Behind a parts washer's tank, this part carries the lid's hinge and stiffens the 1,098 mm long, 1.2 mm thick rear wall, which no screw may pierce. From the wall's outer face and the top of the rim, the hinge's fixed leaf bears on a plane 16 mm back, between 32 and 53.4 mm down, with seven 4.5 mm holes 170 mm apart at 45.4 mm down; above it the rim reaches 13 mm out and 6.5 mm down, and the lid's skirt hangs 14.8 mm out and 24.8 mm down. Someone who leans on the open lid with 100 N loads the hinge with at most 523 N (100 N, 345 N from the stay and 78 N of lid, added as if in line), cleaner splashes the area, and 3,000 a year are required.

A hat section does both jobs. Its two 15 mm brims are spot-welded to the rear wall and close it into a tube, far stiffer than the flat sheet. Its web stands 16 mm off the wall, which brings the hinge out past the 13 mm rim and into line with the lid's skirt.

It is 1.2 mm DC01, laser-cut and bent on the press brake. The web is 28 mm wide and backs all but the top 1.8 mm of the hinge's leaf, which lies over the bend. The section runs the full 1,098 mm, so the hinge's load also reaches the stiff ends of the tank.

Seven 5.4 mm holes in the web take M4 clinch nuts. An M4 x 10 screw reaches 8.3 mm in from the web's face and ends 7.7 mm short of the wall, so the tank stays whole. The threads are masked when the welded tank is powder-coated.

The model, in build123d:

```python
"""Wall stiffener. Forms a tube with the rear wall, and carries the hinge in line with the lid's skirt.

The origin is on the web's outer face, at mid-length, 45.4 mm below the top of the rim; y points up, and z toward the wall, whose outer face is z = 16.
"""

from build123d import *

THIN = 1.2
CLINCH_HOLE = 5.4
TANK_L = 1098
OVERHANG = 16
LEAF_HOLES = GridLocations(170, 0, 7, 1).locations
BEAM_W, BEAM_BRIM = 28, 15


def strip(points, t=THIN):
    """Section of a sheet with square bends, from the corners of its centre line."""
    start, *corners = map(Vector, points)
    with BuildSketch() as section:
        with BuildLine():
            for corner, after in zip(corners, corners[1:]):
                flat = Line(start, corner + (start - corner).normalized() * 1.5 * t)
                start = corner + (after - corner).normalized() * 1.5 * t
                TangentArc(flat @ 1, start, tangent=flat % 1)
            Line(start, corners[-1])
        trace(line_width=t)
    return section.sketch


def channel(width, depth, t=THIN, brim=0, lip=0):
    """U section that stands on its web, by its outside sizes; with a brim, a hat section, whose edges may turn down as lips."""
    x, top, edge = (width - t) / 2, depth - t / 2, width / 2 + brim
    rim = [(edge - t / 2, top), (edge - t / 2, depth - lip)] if lip else [(edge, top)]
    half = [(x, t / 2), (x, top), *rim] if brim else [(x, t / 2), (x, depth)]
    return strip([(-u, v) for u, v in reversed(half)] + half, t)


with BuildPart() as beam:
    extrude(Plane.YZ * channel(BEAM_W, OVERHANG, brim=BEAM_BRIM), TANK_L / 2, both=True)
    with Locations(LEAF_HOLES):
        Hole(CLINCH_HOLE / 2)

result = beam.part
```
